In an oil-filled underwater thruster, one piece closes the motor tube's rear and holds the thrust bearings. From the tube's rear face, the 90 mm tube has an 84 mm bore 8 mm deep, then an M82 × 1.5 thread to 16 mm. Two 6201 bearings, 32 mm outside and 10 mm wide, lie from 14 mm inside that face to 6 mm outside it. A seal cone follows: its nose clamps the outer rings at 6 mm, its M36 × 1 thread lies between 9 and 15 mm, and its 39.92 mm pilot, which carries an O-ring, ends at 24 mm, where the cone is 67 mm across. Thrust reaches 100 N either way. The rotor has only 0.7 mm of air gap, the oil stands 0.15 bar above the sea, and fifteen are needed a year.

The carrier has to put the shaft on the tube's axis and keep oil in. It is turned from aluminium 6061-T6, with the 32 mm bearing seat and the 40 mm pilot cut in one chucking. Bearings and shaft seal then share one axis, which the seal needs. For the small rotor gap, the 83.9 mm land that centres the carrier in the tube must also be turned true to the bearing seat.

A lip with a 26 mm opening stops the outer rings at the front, and the cone clamps them from behind, so thrust is held both ways without a separate ring. For this the cone's nose must land before its shoulder does. Each bearing may be 0.12 mm narrow, so a rear face at 24 mm, level with the shoulder, would leave the rings up to 0.24 mm loose. The carrier therefore ends 0.4 mm short, at 23.6 mm, and with the narrowest bearings 0.16 mm still stays open under the shoulder.

Outside, a male M82 × 1.5 thread draws a 90 mm flange against the tube. A groove with an 80.9 mm floor squeezes a 2 mm O-ring by 22% in the tube's 84 mm bore. Behind the flange the outside curves down to 68 mm, close to the cone's 67.

Two 5 mm holes in the rear face take a pin spanner. The cone covers them afterwards.

CAD program (FreeCAD, mm):

```python
"""Rear carrier."""

import FreeCAD as App
import Part
from FreeCAD import Vector

Z = Vector(0, 0, 1)
SIDES = (-1, 1)
LEAD_IN = 0.5

POD_D = 90
CONE_Z = 24
CARRIER_END = CONE_Z - 0.4  # short of the cone's shoulder, so that its nose lands on the bearings first
BEARING_D = 32

# (diameter, z) up the outside and up the bore
OUTSIDE = [(82, -17), (82, -7.5), (83.9, -7.5), (83.9, 0), (POD_D, 0), (POD_D, 6), (68, CARRIER_END)]
CROWN_R = 21  # radius of the arc that ends the outside
INSIDE = [(26, -17), (26, -14), (BEARING_D, -14), (BEARING_D, 7), (36, 7), (36, 17), (40, 17), (40, CARRIER_END)]
GROOVES = [(79.6, 83, -10.5, -7.5), (80.9, 84, -5.3, -2.5), (37, 34, 7, 9.5)]  # floor, mouth, start, end
CARRIER_HOLES = [Vector(s * 27, 0, CARRIER_END) for s in SIDES]  # for a pin spanner, under the cone
HOLE_D = 5
HOLE_DEPTH = 7


def half_section(lead_in=LEAD_IN):
    """The closed profile in the XZ plane, with a lead-in chamfer on each square edge."""
    # From the top of the crown down the bore, then up the outside to the foot of the crown
    points = [Vector(d / 2, 0, z) for d, z in [OUTSIDE[-1], *reversed(INSIDE), *OUTSIDE[:-1]]]
    section = [points[0]]
    for a, b, c in zip(points, points[1:], points[2:]):
        before, after = b - a, c - b
        if before.cross(after).y < 0:  # an outward corner
            size = min(lead_in, 0.4 * before.Length, 0.4 * after.Length)
            section += [b - before * (size / before.Length), b + after * (size / after.Length)]
        else:
            section.append(b)
    section.append(points[-1])

    start, end = points[-1], points[0]
    chord = end - start
    sagitta = CROWN_R - (CROWN_R**2 - (chord.Length / 2) ** 2) ** 0.5
    outward = Vector(chord.z, 0, -chord.x) * (1 / chord.Length)
    crown = Part.Arc(start, (start + end) * 0.5 + outward * sagitta, end)
    return Part.Wire([*Part.makePolygon(section).Edges, crown.toShape()])


def turn(wire):
    return Part.Face(wire).revolve(Vector(0, 0, 0), Z, 360)


def groove(floor, mouth, start, end):
    corners = [(floor / 2, start), (mouth / 2, start), (mouth / 2, end), (floor / 2, end), (floor / 2, start)]
    return turn(Part.makePolygon([Vector(r, 0, z) for r, z in corners]))


def drill(at):
    r = HOLE_D / 2
    hole = Part.makeCylinder(r, HOLE_DEPTH, at, -Z)
    tip = Part.makeCone(r, 0, 0.6 * r, at - Z * HOLE_DEPTH, -Z)
    return hole.fuse(tip)


piece = turn(half_section())
for g in GROOVES:
    piece = piece.cut(groove(*g))
for at in CARRIER_HOLES:
    piece = piece.cut(drill(at))

result = piece.removeSplitter()
Part.show(result)
```
